Each track of a remote-control mower is driven by a worm reducer with a hollow output. This part takes the torque from there to the track's sprocket.

All distances run along the axis from the inboard end of the reducer's sleeve:
- Sleeve from 0 to 112, bore 25, keyway for an 8 × 7 key.
- Sprocket hub from 198 to 254, bore 25, same key size; the track pulls at 232.
- Outer bearing's inner ring from 254 to 288, bore 25, held by grub screws; its ball centre is at 274.
- A plate closes the outboard end at 290.
- The part must be fixed endwise from the inboard end, and keep sleeve and hub apart.

Worst load: a jammed track, with 225 N m and a 2,360 N pull at the sprocket. Mud and water reach it. 600 are needed a year.

Three bores of 25 mm settle the journals, so the questions are strength and endwise location. The shaft is turned from 31.75 mm C45 bar. A collar left at that diameter from 112 to 198 mm separates sleeve and hub.

The shaft starts 1 mm inside the sleeve. A washer on its M10 end thread therefore bears on the sleeve and draws it against the collar. The outboard end stops at 288, clear of the plate.

Both keyseats are 50 mm long and 4 mm deep, milled after turning. Counting only the 21 mm core beneath them, 225 N m gives 124 MPa of shear. The pull, between supports at 112 and 274, gives 73 N m and 81 MPa of bending. Together that is about 230 MPa, which C45 carries. The journals are 24.98 mm, so hub and bearing slide on by hand. Zinc plating slows rust.

The model, in FreeCAD:

```python
"""Sprocket shaft. z runs outboard from its inboard end, which lies 1 mm inside the reducer's sleeve.
The constants in Y run from the machine's middle, 138 mm inboard of the sleeve's inboard end."""

import math
import FreeCAD as App
import Part
from FreeCAD import Vector

T5 = 4.76
PITCH = {3: 0.5, 4: 0.7, 6: 1, 8: 1.25, 10: 1.5, 12: 1.75, 16: 2}
KEY_W = 8
KEY_H = 7
KEY_SHAFT = 4
KEY_LONG = 50
END_TAP, END_DRILL = 22, 28  # M10 in shaft ends
TRACK_Y = 370
PLATE_GAP = 116
PLATE_OUT = TRACK_Y + PLATE_GAP / 2 + T5
SPROCKET_HUB_Y = 336
REDUCER_Y = 194
REDUCER_SLEEVE = 56
SHAFT_D, SHAFT_COLLAR = 25, 31.75
DRIVE_SHAFT_Y = (REDUCER_Y - REDUCER_SLEEVE + 1, PLATE_OUT - T5 - 2)
DRIVE_KEYS = ((REDUCER_Y + 10, KEY_LONG), (SPROCKET_HUB_Y + 28, KEY_LONG))


def half_section(*corners):
    """A turned piece's section from corners (radius, z)."""
    points = [Vector(x, 0, z) for x, z in corners]
    return Part.Face(Part.makePolygon(points + points[:1]))


def keyseat(d, z, length):
    """A shaft's keyseat on its floor, toward +x."""
    x = d / 2 - KEY_SHAFT
    w = KEY_W / 2
    low, high = z - length / 2 + w, z + length / 2 - w
    a, b = Vector(x, -w, low), Vector(x, w, low)
    c, e = Vector(x, w, high), Vector(x, -w, high)
    return Part.Face(Part.Wire([
        Part.Arc(a, Vector(x, 0, low - w), b).toShape(),
        Part.LineSegment(b, c).toShape(),
        Part.Arc(c, Vector(x, 0, high + w), e).toShape(),
        Part.LineSegment(e, a).toShape(),
    ]))


def end_hole(z, way, d=10, tap=END_TAP, drill=END_DRILL):
    """The corners of a tapped hole in a shaft's end at z, from the axis outward; way leads into the shaft."""
    core = (d - PITCH[d]) / 2
    return [(0, z + way * (drill + core * math.tan(math.radians(20)))), (core, z + way * drill), (core, z + way * tap), (d / 2, z + way * tap), (d / 2, z)]


start, end = DRIVE_SHAFT_Y
r, collar, inner, outer, length = SHAFT_D / 2 - 0.01, SHAFT_COLLAR / 2, REDUCER_Y + REDUCER_SLEEVE - start, SPROCKET_HUB_Y - start, end - start
section = half_section(*end_hole(0, 1), (r - 1, 0), (r, 1), (r, inner), (collar, inner), (collar, outer), (r, outer), (r, length - 1), (r - 1, length), (0, length))
shaft = section.revolve(Vector(0, 0, 0), Vector(0, 0, 1), 360)
for y, key in DRIVE_KEYS:
    shaft = shaft.cut(keyseat(SHAFT_D, y - start, key).extrude(Vector(KEY_H, 0, 0)))

result = shaft
Part.show(result)
```
